A toy spider needs a red warning mark on its back that still shows after the light is switched off. There is no current to spare for it.

It sits on the abdomen, a smooth ellipsoid with half axes of 22.3 mm lengthwise, 20.5 mm across and 22.2 mm upward. Take the ellipsoid's centre as the datum. The mark faces up and to the rear, 40 degrees from the vertical. Round it the abdomen has a furry coat 1 mm thick, and the mark shouldn't stand proud of that or lie in a pit.

Two slots go vertically through the abdomen's 1 mm wall, 4.9 mm behind the centre and 4 mm to each side. Each is 3.6 mm long and 2.3 mm wide, for locating the mark. Children's fingers rub over it, and the toy shakes at 140 Hz. We need 500,000 a year.

With no current available, the glow has to come from the material: red ABS with phosphorescent pigment, injection moulded. The mark is a curved plate 1 mm thick, so its face ends level with the fur. Its underside follows the ellipsoid with 0.06 mm left for glue.

The outline is 30 mm long and 17.4 mm wide, with a pointed front lobe, a waist, a second lobe and a small tail. The upper edge is rounded by 0.7 mm, so that fingers slide over it.

Two pegs of 2 mm reach 1.6 mm below the abdomen's skin into the slots. They stand square to the mark and not to the slots, so the whole piece draws from a plain two-part mould and goes on along its own 40-degree direction. The pegs locate the mark and stop it from turning; the glue holds it.

The part in CadQuery (millimetres):

```python
"""Marking. The origin is the ellipsoid's centre. z points out through the mark, 40 degrees to the rear of the vertical; x runs forward and up along its slope."""

import math
import cadquery as cq

ABDOMEN = (1.5, 22.3, 20.5, 22.2, 2)
MARK_TILT, MARK_T, MARK_EDGE, GLUE = 40, 1, 0.7, 0.06
MARK_OUTLINE = [(16.5, 0), (16, 1.1), (14.9, 2.8), (13, 5.6), (11.2, 8), (9.4, 8.7), (7.6, 7.5), (5.9, 5.2), (3.5, 4), (0.9, 4.6), (-1.2, 6.1), (-2.9, 6.4),
                (-4.6, 5), (-7, 3.6), (-9, 4), (-10.7, 4.6), (-12, 3.3), (-13, 1.6), (-13.5, 0)]
MARK_PEG_U = 9.5
MARK_PEG_Y = 4
MARK_PEG_D = 2
MARK_PEG_L = 1.6


def sin(degrees):
    return math.sin(math.radians(degrees))


def cos(degrees):
    return math.cos(math.radians(degrees))


def oval(rear, front, half, fullness=2, points=24):
    """A smooth outline, symmetric about x. Fullness 2 is an ellipse, 3 has shoulders."""
    turns = [180 + 360 * k / points for k in range(points)]
    reach = [(abs(cos(t)) ** fullness + abs(sin(t)) ** fullness) ** (-1 / fullness) for t in turns]
    spots = [cq.Vector((rear + front) / 2 + (front - rear) / 2 * r * cos(t), half * r * sin(t), 0) for t, r in zip(turns, reach)]
    return cq.Wire.assembleEdges([cq.Edge.makeSpline(spots, periodic=True, parameters=list(range(points + 1)))])


def back_band(grow):
    """A band of the abdomen's back, in the marking's frame."""
    _, long, half, high, _ = ABDOMEN
    sections = []
    for a in range(-50, 51, 10):
        plane = cq.Plane(origin=(0, (half + grow) * sin(a), 0), xDir=(0, 0, 1), normal=(0, 1, 0))
        outline = oval(-(high + grow) * cos(a), (high + grow) * cos(a), (long + grow) * cos(a))
        sections.append(outline.moved(cq.Location(plane)))
    return cq.Workplane(obj=cq.Solid.makeLoft(sections)).rotate((0, 0, 0), (0, 1, 0), MARK_TILT)


def back_height(u, y=0):
    """How high the back stands in the marking's frame."""
    _, long, half, high, _ = ABDOMEN
    return math.sqrt(((long + high) / 2) ** 2 * (1 - (y / half) ** 2) - u ** 2)


def marking_cap():
    """The marking's outline and rounded top, solid down into the abdomen."""
    outline = MARK_OUTLINE[::-1] + [(u, -y) for u, y in MARK_OUTLINE[1:-1]]
    return (
        cq.Workplane("XY", origin=(0, 0, ABDOMEN[3] / 2))
        .spline(outline, periodic=True, makeWire=True)
        .extrude(ABDOMEN[3])
        .intersect(back_band(MARK_T + GLUE))
        .faces(">Z")
        .edges()
        .fillet(MARK_EDGE)
    )


def marking_pegs():
    return (
        cq.Workplane("XY", origin=(MARK_PEG_U, 0, back_height(MARK_PEG_U, MARK_PEG_Y) - MARK_PEG_L))
        .pushPoints([(0, MARK_PEG_Y), (0, -MARK_PEG_Y)])
        .circle(MARK_PEG_D / 2)
        .extrude(MARK_PEG_L + MARK_T * 0.6)
    )


result = marking_cap().cut(back_band(GLUE)).union(marking_pegs())
```
